- Threaded seat for the M12 stems under a 190 kg cabinet. One design for two places.
- Two levelling feet: the bush sits upright in a 25 mm square tube with a 2.5 mm wall, drilled 18 mm through top and bottom. A floor panel lies on the tube, so nothing may stand above it. The stem enters from below and ends 2 mm under the tube's top. Its 18 mm locknut tightens from below.
- Four castors: the bush sits in an 18 mm hole in an 8 mm plate. The stem is 20 mm long, and the castor's 44 mm race bears on the plate's underside, which must stay flat. The floor panel is 25 mm above the plate, and a rail runs 12 mm from the stem's axis.
- Load: half the machine on one foot, 190 x 9.81 / 2 = 930 N.
- Wet floor; 360 a year.

An M12 thread has a pitch of 1.75 mm, so the tube's 2.5 mm wall would hold barely one and a half turns. A separate bush gives the thread its length, and in the tube it can be welded to both walls.

It is turned from 304 bar, tapped M12 right through and parted off. The outside is 17.9 mm, which slips into the 18 mm holes and leaves about 3 mm of wall round the thread.

The length of 27 mm suits both places. In the tube the top is flush and 2 mm stand out below, so the locknut presses on the bush and not on the thin wall. The foot's stem engages over 25 mm: 930 N / (π x 12 x 25 / 2) is 2 MPa of shear. In the castor plate the bush is flush underneath, takes the whole 20 mm stem and ends 6 mm below the floor panel.

The part in OpenSCAD (millimetres):

```openscad
// Foot bush.

$fn = 96;

TUBE = 25;
STEM_D = 12;
FOOT_BUSH_D = 18;
FOOT_BUSH_DROP = 2;
TENON_PLAY = 0.1;

eps = 0.01;

outside = FOOT_BUSH_D - TENON_PLAY;
bore = STEM_D;
length = TUBE + FOOT_BUSH_DROP;

difference() {
    cylinder(d = outside, h = length);
    translate([0, 0, -eps])
        cylinder(d = bore, h = length + 2 * eps);
}
```
